The motors, battery and main electronics of a flooded pool cleaner stay dry in this tub, down to 3 m of chlorinated water, or 29 kPa (x forward from midway between the axles, z up from the pool floor, mm). Two gearmotors, 48 across and 72 long, lie inside on an axis at x 47, z 83 with their faces at y ±117.65, four M4 sealing screws with captive O-rings on a 32 circle and 8 mm shafts that leave through 16 × 5 lip seals; a 66 × 74 × 45 battery lies between them, and a flat cover that follows this part's rim closes it at z 140, with a board and plugs down to z 112. The tub stands on a chassis floor at z 18 with screw holes at (−6, ±100) and (44, ±100), in a space from x −38 to 95 and y ±142, but below z 94 a brush hood curves into its front, back to x 76 from z 60 down, and screw bosses rise to z 26.3 at (60, 0) and (71, 0) and to z 27.5 at (28, ±124); the front two feet stand in sockets 8.6 wide and 5 high; each motor reacts up to 2 N·m, little air should lie low, and 30,000 are needed a year.

Pressure and tight screws call for a tough plastic, so I mould the tub in PC-ABS with 3.5 mm walls. The front wall, 106 mm from the floor to the flange's groove, sees about 0.65 × 0.029 × 106²/3.5² = 17 MPa at 3 m, well below what the material bears.

The floor is at z 27 under the battery and steps up to z 49 under the gearmotors, which keeps air from lying low. Ribs cradle the battery, and two posts take its strap.

Each end wall has a seal bore with a lead-in. The wall slopes with its draft, so two thin upright pads, one on each side of the shaft, set the motor's face square. They run on down until they fade into the wall, at about z 59; short pads would end in ledges that catch the mould's core, by 0.2 mm at z 81. A slide forms each seat. The motor screws pass through to the dry side, so each seals with its O-ring on a flat 8.8 mm across.

The flange has a groove 4.4 × 3 mm for a gasket, and eighteen bosses for 3.5 mm screws outside it, 42 mm apart on the long sides. No screw hole opens into the dry side there. Four feet reach down to the chassis floor.

The part in CadQuery (millimetres):

```python
"""Motor box. Watertight tub for motors, battery and board, with a grooved flange."""

import math
import cadquery as cq

DRAFT = 0.6  # degrees, on moulded walls, where a piece names no other
SLOPE = math.tan(math.radians(DRAFT))
ROOT_R = 1.5
SIDES = (1, -1)  # left, right
PILOT = {2.9: 2.35, 3.5: 2.85, 4.2: 3.4, 4.8: 3.9}  # holes for thread-forming screws
CLEAR = {2.9: 3.2, 3: 3.4, 3.5: 3.9, 4: 4.5, 4.2: 4.6, 4.8: 5.3}
BOSS = {2.9: 6, 3.5: 7, 4.2: 8.4, 4.8: 9}
AXLE_X, AXLE_Z = 97, 83
MODULE = 2
RING_TEETH = 64
PINION_TEETH = 14
PINION_X = AXLE_X - MODULE * (RING_TEETH - PINION_TEETH) / 2
FLOOR_Z = 15
CHASSIS_T = 3
BOX_FEET = [(x, y) for x in (-6, 44) for y in (100, -100)]
BOX_X, BOX_HALF, BOX_Z, BOX_TOP, BOX_T, BOX_FLANGE = (-20.4, 76.4), 122, 27, 140, 3.5, 12.6
BOX_STEP_Y, BOX_STEP_Z = 55, 49  # its floor steps up under the gearmotors, so that little air is carried low
GROOVE_W = 4.4
GROOVE_D = 3
BOX_SCREWS = [(x, y) for x in (BOX_X[0] - 8.4, BOX_X[1] + 8.4) for y in (-105, -63, -21, 21, 63, 105)] + [(x, s * (BOX_HALF + 8.4)) for x in (-8, 28, 64) for s in SIDES]
MOTOR_Y = 117.65
MOTOR_PCD = 32
SEAL_D = 16
SEAL_W = 5
MOTOR_PILOT = 2
SEAL_LEAD = 1.2
BATTERY, BATTERY_X = (66, 74, 45), 19.5  # two layers of three cells; it lifts out between the gearmotors
STRAP_X = 12
STRAP_Y = 59
STRAP_Z = 77.5


def rod(at, way, d, length, end_d=None):
    """A cylinder or cone that starts at a point."""
    at, way = cq.Vector(*at), cq.Vector(*way)
    return cq.Solid.makeCone(d / 2, end_d / 2, length, at, way) if end_d else cq.Solid.makeCylinder(d / 2, length, at, way)


def post(tip, way, d, length):
    """A boss or core pin, d across at its tip, that grows by the draft toward its root."""
    return rod(tip, way, d, length, d + 2 * length * SLOPE)


def pilot(at, way, screw, depth):
    """The cored hole for a thread-forming screw."""
    return rod(at, way, PILOT[screw], depth, PILOT[screw] - 2 * depth * SLOPE)


def pad(u0, u1, v0, v1, r=0.0, w=0.0):
    """A rectangle at height w, with round corners if r is given."""
    wire = cq.Wire.makePolygon([cq.Vector(u, v, w) for u, v in ((u0, v0), (u1, v0), (u1, v1), (u0, v1))], close=True)
    return wire.fillet2D(r, wire.Vertices()) if r > 0 else wire


def rib(u0, u1, v0, v1, root, tip, r=0.0):
    """A rib, pocket or tub along z: full size at its root, smaller by the draft at its tip."""
    (u0, u1), (v0, v1), less = sorted((u0, u1)), sorted((v0, v1)), abs(tip - root) * SLOPE
    return cq.Solid.makeLoft([pad(u0, u1, v0, v1, r, root), pad(u0 + less, u1 - less, v0 + less, v1 - less, r and r - less, tip)], True)


def polar(r, angle, x=0.0, y=0.0):
    return (x + r * math.cos(math.radians(angle)), y + r * math.sin(math.radians(angle)))


def seal_seat(side):
    """The bore for a motor's pilot and its lip seal, from the motor's face, with a lead-in of 20 degrees."""
    depth = MOTOR_PILOT + SEAL_W
    lead = polar(2, 70, SEAL_D / 2, depth)
    return (
        cq.Workplane("XZ")
        .polyline([(0, -1), (SEAL_D / 2, -1), (SEAL_D / 2, depth), lead, (0, lead[1])])
        .close()
        .revolve(360, (0, 0), (0, 1))
        .rotate((0, 0, 0), (1, 0, 0), -90 * side)
        .translate((PINION_X, side * MOTOR_Y, AXLE_Z))
    )


def box_tub(inward=0.0):
    """The motor box without its flange; inward: through its wall."""
    tub = cq.Workplane(obj=rib(BOX_X[0] + inward, BOX_X[1] - inward, -BOX_HALF + inward, BOX_HALF - inward, BOX_TOP, BOX_Z + inward, 8 - inward))
    for s in SIDES:
        tub = tub.cut(rib(-100, 150, s * (BOX_STEP_Y - inward), s * 200, BOX_Z - 1, BOX_STEP_Z + inward))
    return tub


def box_rim(out, z, height):
    return (
        cq.Workplane("XY", origin=((BOX_X[0] + BOX_X[1]) / 2, 0, z))
        .rect(BOX_X[1] - BOX_X[0] + 2 * out, 2 * (BOX_HALF + out))
        .extrude(height)
        .edges("|Z")
        .fillet(8 + out)
    )


def group(solids):
    return cq.Workplane("XY").newObject(solids)


UP = (0, 0, 1)
DOWN = (0, 0, -1)
MOTOR_SCREWS = [polar(MOTOR_PCD / 2, 45 + 90 * k) for k in range(4)]

groove, (w, long, _) = BOX_TOP - GROOVE_D, BATTERY
floor = BOX_Z + BOX_T

body = (
    box_tub()
    .union(box_rim(BOX_FLANGE, groove - CHASSIS_T, CHASSIS_T))
    .union(box_rim(GROOVE_W + 0.5, groove, GROOVE_D))
    .union(cq.Workplane("XY", origin=(0, 0, groove)).pushPoints(BOX_SCREWS).circle((BOSS[3.5] + 0.6) / 2).extrude(GROOVE_D))
    .union(group([post((x, y, BOX_TOP - 12), UP, BOSS[3.5], 7) for x, y in BOX_SCREWS]))
    .union(group([rib(BOX_X[0] - 5, BOX_X[0] + 2.5, y - 1.7, y + 1.7, groove - 1, BOX_STEP_Z + 5) for y in (-84, -42, 0, 42, 84)]))
    .union(group([post((PINION_X, s * (MOTOR_Y + MOTOR_PILOT + SEAL_W + SEAL_LEAD), AXLE_Z), (0, -s, 0), SEAL_D + 6, 5.8) for s in SIDES]))
    .union(group([post((x, y, FLOOR_Z + CHASSIS_T), UP, BOSS[4.2], BOX_STEP_Z - FLOOR_Z - 2) for x, y in BOX_FEET]))
    .union(group([rib(x - 1.4, x + 1.4, math.copysign(BOX_STEP_Y - 1, y), y, BOX_STEP_Z + 1, BOX_Z) for x, y in BOX_FEET]))
)

# the cavity, its floors rounded into the walls, and the groove
cavity = box_tub(BOX_T).faces("|Z and (not >Z)").edges().fillet(ROOT_R)
ring = box_rim(GROOVE_W - 1.5, groove, GROOVE_D).cut(box_rim(-1.5, groove, GROOVE_D))
body = body.cut(cavity).cut(ring)

body = body.union(group([post((STRAP_X, s * STRAP_Y, STRAP_Z), DOWN, BOSS[3.5], STRAP_Z - BOX_STEP_Z - BOX_T) for s in SIDES]))
for s in SIDES:  # the battery's cradle, and the pads that set each gearmotor level; they fade into the sloping wall below, so that the core draws
    body = body.union(rib(BATTERY_X + s * (w / 2 + 0.2), BATTERY_X + s * (w / 2 + 3), -25, 25, floor, floor + 8))
    body = body.union(rib(BATTERY_X - 20, BATTERY_X + 20, s * (long / 2 + 0.2), s * (long / 2 + 2.2), floor, floor + 8))
    for x, y in MOTOR_SCREWS:
        if y > 0:
            body = body.union(
                cq.Workplane("XY", origin=(PINION_X + x, s * (MOTOR_Y + 0.5), AXLE_Z - 25))
                .box(8, 1, y + 29, centered=(True, True, False))
                .cut(rod((PINION_X, s * 90, AXLE_Z), (0, s, 0), SEAL_D + 1, 20))
            )

# screw holes
body = (
    body.cut(group([pilot((x, y, BOX_TOP), DOWN, 3.5, 12) for x, y in BOX_SCREWS]))
    .cut(group([pilot((x, y, FLOOR_Z + CHASSIS_T), UP, 4.2, 29) for x, y in BOX_FEET]))
    .cut(group([pilot((STRAP_X, s * STRAP_Y, STRAP_Z), DOWN, 3.5, 24) for s in SIDES]))
)

# through each end wall: the seal's seat and the gearmotor's screws
for s in SIDES:
    body = (
        body.cut(seal_seat(s))
        .cut(group([rod((PINION_X + x, s * (MOTOR_Y - 1), AXLE_Z + y), (0, s, 0), CLEAR[4], 6) for x, y in MOTOR_SCREWS]))
        .cut(group([rod((PINION_X + x, s * (MOTOR_Y + BOX_T - 0.1), AXLE_Z + y), (0, s, 0), 8.8, 2) for x, y in MOTOR_SCREWS]))
    )

result = body
```
